- Seals the lid of a food box to its tub, so that the box can be turned over full of water.
- Sits in a groove in the lid's underside. Groove centreline: 202.5 x 143.5 mm, corners R22.25.
- From the groove's roof as datum: 4.5 mm wide at the roof, walls opening 1° a side; a 0.2 mm bead on each wall, 4.3 mm down.
- The tub's lip comes up to 3.4 mm from the roof when closed. It is 1.2 mm wide, rounded, and centred 0.3 mm outside the groove's centreline. Lid and tub give way by about 0.4 mm under the seal's load.
- The closure can hold down about 150 N over the whole loop.
- Fitted by hand without glue; the user takes it out to wash it.
- Food contact, -20 °C to boiling food, dishwasher.
- 300,000 a year.

With only 150 N for the whole loop, a solid band is too stiff, so this is a hollow tube: 4.8 mm square outside with a 0.9 mm wall. The closed gap is 3.4 mm, an overlap of 1.4 mm. Lid and tub flex by 0.4 mm, which leaves about 1.0 mm of squeeze, or 21%. I estimate 125 N for that, to be tested. The 3 mm hollow has room for the lip to push the tube's floor up.

The square section fits any way round. It is 0.3 mm wider than the groove's roof, so it grips without glue, and its 1.5 mm outside corners tuck behind the beads. A closed tube also holds no wash water.

Silicone of 40 Shore A stays soft in the freezer and stands boiling food. The section is the same all round, so it is extruded, cut to about 654 mm, laid round a former and butt-spliced on a straight side, where the joint is not bent.

The part in FreeCAD (millimetres):

```python
"""Gasket, drawn free, in its place in the closed box: Z = 0 is the underside of the box, and the groove's roof is at Z = 78.5."""

import FreeCAD as App
import Part
from FreeCAD import Vector

CORNER_X = 79
CORNER_Y = 49.5
HEIGHT = 80
WALL = 1.5
LID_R = 26
GROOVE_W = 4.5
GASKET_H = 4.8
GASKET_WALL, GASKET_ROUND = 0.9, 1.5  # a closed square tube, wider than its groove, that fits any way round
ROOF_Z = HEIGHT - WALL
SEAL_R = LID_R - WALL - GROOVE_W / 2


def is_level(edge):
    return abs(edge.Vertexes[0].Z - edge.Vertexes[-1].Z) < 1e-6


def slab(r, z, height):
    x, y = CORNER_X + r, CORNER_Y + r
    box = Part.makeBox(2 * x, 2 * y, height, Vector(-x, -y, z))
    return box.makeFillet(r, [e for e in box.Edges if not is_level(e)])


def around(inset):
    """A square ring with rounded edges along the groove's centreline, its section drawn in all round by inset."""
    size = GASKET_H - 2 * inset
    z = ROOF_Z - GASKET_H + inset
    outer = slab(SEAL_R + size / 2, z, size)
    inner = slab(SEAL_R - size / 2, z, size)
    ring = outer.cut(inner)
    return ring.makeFillet(GASKET_ROUND - inset, [e for e in ring.Edges if is_level(e)])


gasket = around(0).cut(around(GASKET_WALL))

result = gasket
Part.show(result)
```
